- Guides one of four Ø25 posts that keep a lifting platform level over 50 mm of travel.
- Datum: upper face of a 6 mm steel plate, on the post's axis; the plate has a Ø40.3 hole and four M5 threads on a 53 circle, at 45°.
- Two flanged bushes guide the post: 25 x 28, 21.5 long with a 1.5 flange Ø35.
- The lower bush's flange is also the upper hard stop: a Ø36 disc on the post must meet it 72 below the datum.
- At its lowest, the post's own flange comes down to 44.5 above the datum.
- An off-centre load tilts the post with 180 N m.
- Dry, some dust; 4,000 a year.

The tilting moment wants the bushes as far apart as the room allows. The lower end is set by the hard stop: 70.5 below the plate, plus the bush's flange. The upper end stands 41 above it, which leaves 2 mm under the post's flange. That puts the bushes 93 mm apart, so 180 N m becomes about 2 kN on each, or 4 MPa.

The sleeve is turned from 6061, 40 outside. Each end has a 28 mm seat, which leaves a 6 mm wall. Between the seats the bore is 26, so the post touches only the bushes. The second end is turned from soft jaws on the first, to keep the seats in line.

A flange 66 across and 8 thick rests on the plate and takes four M5 screws from above.

CAD program (FreeCAD, mm):

```python
"""Guide sleeve. Its z counts from the floor; the brief's datum, the plate's upper face, lies at z = 160 (TOP_TOP)."""

import math
import FreeCAD as App
import Part
from FreeCAD import Vector

BASE_TOP = 30
TOP_TOP = 160
STROKE = 50
OVERTRAVEL = 1.5
SLEEVE_PCD = 53
SLEEVE_FLANGE_TOP = 168
SLEEVE_TOP = 201
DISC_T = 5
GUIDE_BUSH, GUIDE_BUSH_FLANGE = (28, 21.5), (35, 1.5)
POST_Z = BASE_TOP + OVERTRAVEL + DISC_T
SLEEVE_Z = POST_Z + STROKE + OVERTRAVEL + GUIDE_BUSH_FLANGE[1]
CLEARANCE = {3: 3.4, 4: 4.5, 5: 5.5, 6: 6.6, 8: 9, 10: 11}


def level(points, z):
    return [Vector(x, y, z) for x, y in points]


def ring(pcd, count, start=0, centre=(0, 0)):
    return [(centre[0] + pcd / 2 * math.cos(a), centre[1] + pcd / 2 * math.sin(a)) for a in (math.radians(start + 360 * k / count) for k in range(count))]


def half_section(profile):
    """The points (radius, z) of a turned profile given as (diameter, z) or (diameter, z, chamfer)."""
    corners, points = [Vector(p[0] / 2, p[1], 0) for p in profile], []
    for k, (p, corner) in enumerate(zip(profile, corners)):
        beside = [corners[k - 1], corners[(k + 1) % len(corners)]]
        points += [corner + (other - corner).normalize() * p[2] for other in beside] if len(p) > 2 else [corner]
    return [(round(p.x, 4), round(p.y, 4)) for p in points]


def turn(profile):
    points = [Vector(r, 0, z) for r, z in half_section(profile)]
    face = Part.Face(Part.makePolygon(points + points[:1]))
    return face.revolve(Vector(0, 0, 0), Vector(0, 0, 1), 360)


def drill(shape, d, places, depth):
    """Holes into the faces at places; a tapped hole has its thread's diameter."""
    return shape.cut([Part.makeCylinder(d / 2, depth, place - Vector(0, 0, depth)) for place in places])


BUSH_SEATS = (SLEEVE_Z + GUIDE_BUSH[1], SLEEVE_TOP - GUIDE_BUSH[1])
GUIDE_SLEEVE = [(GUIDE_BUSH[0], SLEEVE_Z, 0.5), (40, SLEEVE_Z, 0.5), (40, TOP_TOP), (66, TOP_TOP, 0.5), (66, SLEEVE_FLANGE_TOP, 0.5), (40, SLEEVE_FLANGE_TOP), (40, SLEEVE_TOP, 0.5),
                (GUIDE_BUSH[0], SLEEVE_TOP, 0.5), (GUIDE_BUSH[0], BUSH_SEATS[1]), (26, BUSH_SEATS[1]), (26, BUSH_SEATS[0]), (GUIDE_BUSH[0], BUSH_SEATS[0])]

sleeve = turn(GUIDE_SLEEVE)
sleeve = drill(sleeve, CLEARANCE[5], level(ring(SLEEVE_PCD, 4, 45), SLEEVE_FLANGE_TOP), SLEEVE_FLANGE_TOP - TOP_TOP)

result = sleeve
Part.show(result)
```
